A battery tray hangs on the side of a drone's frame beam and must not sag. Two of these stiffen each tray. Measure from the tray's inside corner, x outward, y up.

- The tray is a bent aluminium sheet, 2.5 mm thick. Its floor runs out to x = 125, and its back rises against the side of the beam, where two screws hold it.
- The beam's underside is at y = 115. It reaches 40 mm inboard from the rear of the tray's back.
- The pack weighs 10 kg, with its centre at x = 65. A hard landing doubles its weight.
- A strap, 22 mm wide and 1.5 mm thick, runs level round the tray's back at y = 87 and must pass.
- Outdoor use, wet; 800 a year.

The pack's weight tries to tip the tray outward about its screws. An L-shaped rib behind the back and under the floor stops that, if its top also pushes up against the beam.

It is laser-cut from 2.5 mm 5052-H32, the kind of sheet that welds well to the tray. The head is 39 mm wide and meets the beam's underside at y = 115. In a hard landing one rib carries 98 N at 67.5 mm, or 6.6 N m, so the head's inner end presses on the beam with about 170 N.

Round the corner the rib is 20 mm deep. Its section modulus there is 167 mm³, which gives 40 MPa without counting the tray's own sheet. Under the floor it tapers to 6 mm, as the moment fades toward the tip.

A notch, 32 mm high and 3 mm deep, lets the strap pass between rib and tray.

The model, in CadQuery:

```python
"""Tray rib. Welded behind the tray's back and under its floor, it bears on the beam's underside. It lies flat, with the tray's height along y."""

import cadquery as cq

ARM_Z = 625
PLATE, HUB_GAP = 2.5, 50
LOWER_Z = ARM_Z - HUB_GAP / 2 - PLATE
PACK_W = 120
PACK_Z = 485
PACK_PAD = 5
RIB_D = 20
RIB_TOE = 6
RIB_KNEE = 545
RIB_HEAD = 39
STRAP_W, STRAP_T, BELT_Z = 22, 1.5, 572
TRAY_W = PACK_PAD + PACK_W

top, knee, tip = LOWER_Z + PLATE - PACK_Z, RIB_KNEE - PACK_Z, TRAY_W - 10
part = (
    cq.Workplane("XY", origin=(-PLATE, -PLATE, 0))
    .polyline([(0, 0), (0, top + PLATE), (-RIB_HEAD, top + PLATE), (-RIB_HEAD, top - 15), (-RIB_D, knee), (-RIB_D, -RIB_D / 2), (-RIB_D / 2, -RIB_D), (RIB_D, -RIB_D),
               (tip, -RIB_TOE), (tip, 0)])
    .close()
    .extrude(PLATE)
)
slot = (  # the level strap passes here
    cq.Workplane("XY", origin=(-PLATE, BELT_Z - PACK_Z, 0))
    .slot2D(STRAP_W + 10, 4 * STRAP_T, 90)
    .extrude(PLATE)
)

result = part.cut(slot)
```
